- Hold three tufts of nylon bristles on a robot's side brush, which sweeps dirt inward at 150 rpm.
- Datum: brush axis; z up from the floor. Sizes in mm.
- Hub: a tube 12 across with a seat round it at z 5.7, inside a cup with three notches 6.2 wide, 120° apart.
- Tufts: 3.8 wide and 1.6 thick at the root, from z 5.1 to 6.7. They start at radius 23 and end on the floor at radius 87.
- Chassis: comes down to z 8.2 outside radius 14.
- It strikes chair legs, skirting and cables all day, and must not mark them.
- Two in each robot: 100,000 a year.

A stiff arm would snap or scratch at the first chair leg, so the arms themselves bend. TPE does that and can be injection moulded straight over the bristle roots, which saves clips or glue. It must be a grade made to bond to nylon: ordinary TPE hardly sticks to it, and the tuft's pocket is straight, with nothing to hook behind. The melt grips mainly the outer bristles, so the root end of each tuft must be fused into one piece before it goes into the mould.

The three arms grow from one ring, so none can be lost alone. The ring's bore is 11.84 mm and grips the 12 mm tube. The notches take the turning force on the arms' flanks.

Height is tight: the arms are 2 mm thick and end at z 7.7, half a millimetre under the chassis. Toward the tip each one thickens downward into a sleeve, to z 4.1. There it wraps the tuft with 1 mm above and below and 0.9 mm at the sides, over a length of 6 mm. Each arm is 5.6 mm wide and ends at radius 29; the bristles do the rest of the reach.

The part in build123d (millimetres):

```python
"""Brush arms. Three soft arms on one ring, moulded over the roots of the tufts."""

from build123d import *

Z_HUB_SEAT = 5.7
HUB_TUBE_D = 12
STAR_T, STAR_W, SLEEVE_FROM, SLEEVE_TO = 2, 5.6, 20, 29


def outline(corners, radius=0):
    with BuildSketch() as sketch:
        Polygon(*corners, align=None)
        if radius:
            fillet(sketch.vertices(), radius)
    return sketch.face()


def rect(x0, x1, y0, y1, radius=0):
    x0, x1 = sorted((x0, x1))
    return outline([(x0, y0), (x1, y0), (x1, y1), (x0, y1)], radius)


def prism(face, z0, z1, draft=0):
    """The face drawn from z0 to z1; with draft it narrows toward z1, with negative draft it widens."""
    solid = Solid.extrude(Pos(0, 0, z0) * face, (0, 0, z1 - z0))
    if not draft:
        return solid
    walls = [f for f in solid.faces() if abs(f.normal_at().Z) < 0.5]
    return solid.draft(walls, Plane((0, 0, z0), z_dir=(0, 0, z1 - z0)), draft)


def block(x0, x1, y0, y1, z0, z1, draft=0):
    return prism(rect(x0, x1, y0, y1), z0, z1, draft)


TUFT_W = 3.8
TUFT_Z0 = Z_HUB_SEAT - 0.6
TUFT_Z1 = Z_HUB_SEAT + 1
TUFT_FROM = 23

with BuildPart() as star:
    with BuildSketch(Plane.XY.offset(Z_HUB_SEAT)):
        Circle(8.4)
        with PolarLocations(SLEEVE_TO / 2, 3):
            Rectangle(SLEEVE_TO, STAR_W)
        Circle(HUB_TUBE_D / 2 - 0.08, mode=Mode.SUBTRACT)
    extrude(amount=STAR_T)
    with PolarLocations(0, 3):
        sleeve = outline([(SLEEVE_FROM - 4, Z_HUB_SEAT), (SLEEVE_FROM, TUFT_Z0 - 1), (SLEEVE_TO, TUFT_Z0 - 1), (SLEEVE_TO, Z_HUB_SEAT)])
        add(Solid.extrude(Plane.XZ.offset(-STAR_W / 2) * sleeve, (0, -STAR_W, 0)))
        add(block(TUFT_FROM, SLEEVE_TO + 1, -TUFT_W / 2, TUFT_W / 2, TUFT_Z0, TUFT_Z1), mode=Mode.SUBTRACT)

result = star.part
```
